Please design the prop that holds up the robot's tilting deck while someone works underneath. It turns by hand on a fixed 30 mm pin, between a collar and a washer 21 mm apart. Take that pin as datum. Raised, the prop stands 5° past upright, and the centre of its free end is 540 mm from the pin. There it leans on a finger 25 mm from that centre, in a fork 25 mm wide, and the deck settles on its end.

Stowed, it lies level on a second 30 mm pin, whose centre is 520 mm along and 40 mm below the first.

Deck and arm press on it with up to 19 kN. It gets wet and muddy, must be easy to see, and one hand should lift it. One a year.

A life may hang on this piece, so I want it plain and stout: one flat bar with round ends, laser-cut from 20 mm S355 and painted red.

The bar is 50 mm wide. Its lower edge then lies 25 mm under the pin's axis, exactly on top of the stowing pin, and its 25 mm end radius meets the finger. The hole is 30.5 mm, to turn freely with paint and dirt about. At 20 mm thick it has 1 mm of play between collar and washer, and 2.5 mm on each side in the fork.

Compression is 19 kN / (50 × 20) = 19 MPa, and the pin's hole sees 19 kN / (30 × 20) = 32 MPa. Buckling in the thin direction needs π² × 210,000 × 33,300 / 540² = 237 kN, twelve times the load. It weighs about 4.4 kg, which one hand can swing up.

The part in build123d (millimetres):

```python
"""Deck prop, drawn stowed in the robot's coordinates: x across, -y forward, z up.
The pin's axis runs along x through y = -270, z = 800, and the bar runs from it toward +y."""

import math
from build123d import *

X, Y, Z = Vector(1, 0, 0), Vector(0, 1, 0), Vector(0, 0, 1)
HERE = Location()


def disc(d, at=(0, 0)):
    return Face(Wire.make_circle(d / 2, Plane(origin=(*at, 0))))


def wrapped(*wheels):
    """The face inside a taut band round wheels (u, v, radius), given anticlockwise."""
    ways = []
    for (u0, v0, r0), (u1, v1, r1) in zip(wheels, wheels[1:] + wheels[:1]):
        ways.append(math.atan2(v1 - v0, u1 - u0) - math.acos((r0 - r1) / math.hypot(u1 - u0, v1 - v0)))
    rim = lambda wheel, a: Vector(wheel[0] + wheel[2] * math.cos(a), wheel[1] + wheel[2] * math.sin(a))
    edges = []
    for k, wheel in enumerate(wheels):
        a, b = ways[k - 1], ways[k]
        edges.append(Edge.make_three_point_arc(rim(wheel, a), rim(wheel, a + (b - a) % math.tau / 2), rim(wheel, b)))
        edges.append(Edge.make_line(rim(wheel, b), rim(wheels[(k + 1) % len(wheels)], b)))
    return Face(Wire(edges))


def slot(a, b, width):
    return wrapped((*a, width / 2), (*b, width / 2))


def on(axis, at):
    """The sketch plane across an axis: across x it takes (y, z), across y (x, z), across z (x, y)."""
    return {"x": Plane.YZ.offset(at), "y": Plane.XZ.offset(-at), "z": Plane.XY.offset(at)}[axis]


def slab(face, axis, start, end, mode=Mode.ADD, at=HERE):
    """Extrudes a face along an axis, from start to end."""
    way = (at * Location({"x": X, "y": Y, "z": Z}[axis])).position - at.position
    extrude(at * (on(axis, start) * face), amount=abs(end - start), dir=way * math.copysign(1, end - start), mode=mode)


def polar(r, angle, centre=(0, 0)):
    return centre[0] + r * math.cos(math.radians(angle)), centre[1] + r * math.sin(math.radians(angle))


HULL_X, HULL_T = 440, 10
INSIDE_X = HULL_X - HULL_T
PROP_AT = (-270, 800)
PROP_LENGTH, PROP_W, PROP_T, PROP_PIN, PROP_COLLAR = 540, 50, 20, 30, 26
PROP_X = (PROP_COLLAR + 0.5 - INSIDE_X, PROP_COLLAR + 0.5 + PROP_T - INSIDE_X)

with BuildPart() as prop:
    slab(slot(PROP_AT, polar(PROP_LENGTH, 0, PROP_AT), PROP_W) - disc(PROP_PIN + 0.5, PROP_AT), "x", *PROP_X)

result = prop.part
```
